We need the side wall of an underwater vehicle. It ties deck, floor and lifting beam together and stands on a skid rail. Heights are from the ground, lengths from amidships, minus ahead.

Inboard neighbours end 275 mm from the centreline; foam blocks and rails lie flat on the outside at 300. The rail's top is at height 275.
- M6: deck at height 602, lengths -330, -60, 200, 450; floor at 295, lengths -245, -205, 385, 425; rod at 297, -135; skid at 293, lengths -175, 15, 340
- M5: float at 656, -472
- M8: lifting beam at 632, lengths 87, 127, 167, 207

Cable ties pass through at height 729, lengths -265, -20, 345. Thrusters 208 mm across, axes at 480, draw water through the wall. Hoisting puts 1,100 N and 94 N m into the M8 screws. Crew grab the top edge. Seawater; 80 a year, for both sides.

The neighbours leave exactly 25 mm, so the frame is routed from 25 mm polypropylene sheet. It needs no coating in the sea and weighs almost nothing there.

One large window, from height 318 to 580 and a little higher at the bow, lets the thrusters draw water. The rail above it is 117 mm high over most of its length and takes the deck and beam screws. Three upper windows leave a 27 mm handrail, which the cable ties go round.

All edges are rounded to 10 mm for hands and ties. The bottom sill is 43 mm high, so 23 mm stays flat for the 13.4 mm screw heads.

The outermost M8 screw carries at most 705 N from the moment and 275 N from the pull. Over 20.5 mm of shank and head that is 980 / (8 x 20.5) = 6 MPa, which the plastic can bear.

The screw holes, except the three for the skid, are countersunk on both faces. Heads lie flush under the foam blocks, and one frame serves either side.

The model, in FreeCAD:

```python
"""Side frame. X starts at the middle of the sheet, 287.5 mm off the vehicle's centreline; Y is the length from amidships, Z the height from the ground."""

import FreeCAD as App
import Part
from FreeCAD import Vector
from math import sin, tan

SIDES = (-1, 1)  # starboard, port
CLEAR = {3: 3.4, 4: 4.5, 5: 5.5, 6: 6.6, 8: 9, 12: 13.5}
SINK = {3: 6.72, 5: 11.2, 6: 13.44, 8: 17.92}  # ISO 10642


def oblong(x0, x1, y0, y1, r):
    return [(x0, y0, r), (x1, y0, r), (x1, y1, r), (x0, y1, r)]


SKID_TOP = 275
TIE_BOLTS_Y, TIE_BOLTS_Z = (-175, 15, 340), (265, 293)
FRAME_T, FRAME_EDGE, FRAME_HALF, FRAME_TOP, HANDRAIL = 25, 10, 500, 757, 27
FRAME = [(-288, SKID_TOP, 30), (FRAME_HALF, SKID_TOP, 70), (FRAME_HALF, 715, 40), (385, FRAME_TOP, 80), (-300, FRAME_TOP, 300), (-FRAME_HALF - 3, 746, 75), (-FRAME_HALF - 3, 376, 35)]
FRAME_SILL, FRAME_POST = 318, 472
FRAME_WINDOWS = [
    [(-278, FRAME_SILL, 30), (FRAME_POST, FRAME_SILL, 45), (FRAME_POST, 580, 40), (-365, 580, 20), (-405, 634, 20), (-FRAME_POST, 634, 30), (-FRAME_POST, 408, 22)],
    [(-476, 697, 7), (-160, 697, 14), (-160, FRAME_TOP - HANDRAIL, 14), (-320, FRAME_TOP - HANDRAIL, 200), (-455, 723, 25)],
    oblong(-120, 160, 697, FRAME_TOP - HANDRAIL, 14),
    oblong(200, 385, 697, FRAME_TOP - HANDRAIL, 14),
]  # the last three lie mostly behind the foam blocks
DECK_Z = 592
DECK_T = 20
DECK_TOP = DECK_Z + DECK_T
DECK_SCREWS_Y = (-330, -60, 200, 450)
CROSS_Y = (-225, 405)
CROSS_T = 20
CROSS_Z = 285
CROSS_SCREW = 20
ROD_Y = -135
ROD_Z = 297
WELL_Y = -5
FLOAT_SCREW_Y, FLOAT_SCREW_Z = -472, 656
PYLON_REACH = 112
LIFT_W = 80
LIFT_H = 40
LIFT_SCREWS = (-60, -20, 20, 60)
LIFT_FRONT = WELL_Y + PYLON_REACH
LIFT_Y = LIFT_FRONT + LIFT_W / 2


def outline(corners, x):
    """A closed wire through (y, z, corner radius), at height x."""
    points, bends = [Vector(x, c[0], c[1]) for c in corners], []
    for k, p in enumerate(points):
        r = corners[k][2]
        a, b = (points[k - 1] - p).normalize(), (points[(k + 1) % len(points)] - p).normalize()
        half = a.getAngle(b) / 2
        bends.append([p + a * (r / tan(half)), p + (a + b).normalize() * (r / sin(half) - r), p + b * (r / tan(half))])
    edges = []
    for bend, following in zip(bends, bends[1:] + bends[:1]):
        edges.append(Part.Arc(*bend).toShape())
        edges.append(Part.LineSegment(bend[-1], following[0]).toShape())
    return Part.Wire(edges)


def slab(corners, start, end):
    """Extrudes an outline from one x to another."""
    return Part.Face(outline(corners, start)).extrude(Vector(end - start, 0, 0))


def clear(y, z, m, sunk=False):
    """The cutter of a clearance hole through the frame."""
    hole = Part.makeCylinder(CLEAR[m] / 2, FRAME_T + 2, Vector(-FRAME_T / 2 - 1, y, z), Vector(1, 0, 0))
    if sunk:
        sinks = [Part.makeCone(SINK[m] / 2, 0, SINK[m] / 2, Vector(side * FRAME_T / 2, y, z), Vector(-side, 0, 0)) for side in SIDES]
        hole = hole.fuse(sinks)
    return hole


def flat_edges(part):
    """The edges of the two outermost faces across X."""
    return [e for e in part.Edges if abs(abs(e.CenterOfMass.x) - FRAME_T / 2) < 1e-4]


FRAME_SCREWS = [(y, DECK_Z + DECK_T / 2) for y in DECK_SCREWS_Y] + [(y + s * CROSS_SCREW, CROSS_Z + CROSS_T / 2) for y in CROSS_Y for s in SIDES] + [(ROD_Y, ROD_Z)]

# Both faces are countersunk, so that one frame serves either side.
FRAME_HOLES = [clear(y, z, 6, True) for y, z in FRAME_SCREWS] + [clear(FLOAT_SCREW_Y, FLOAT_SCREW_Z, 5, True)]
FRAME_LIFT_HOLES = [clear(LIFT_Y + y, DECK_TOP + LIFT_H / 2, 8, True) for y in LIFT_SCREWS]
FRAME_TIE_HOLES = [clear(y, TIE_BOLTS_Z[1], 6) for y in TIE_BOLTS_Y]

frame = slab(FRAME, -FRAME_T / 2, FRAME_T / 2)
for window in FRAME_WINDOWS:
    frame = frame.cut(slab(window, -FRAME_T, FRAME_T))
frame = frame.makeFillet(FRAME_EDGE, flat_edges(frame))
frame = frame.cut(FRAME_HOLES + FRAME_LIFT_HOLES + FRAME_TIE_HOLES)

result = frame
Part.show(result)
```
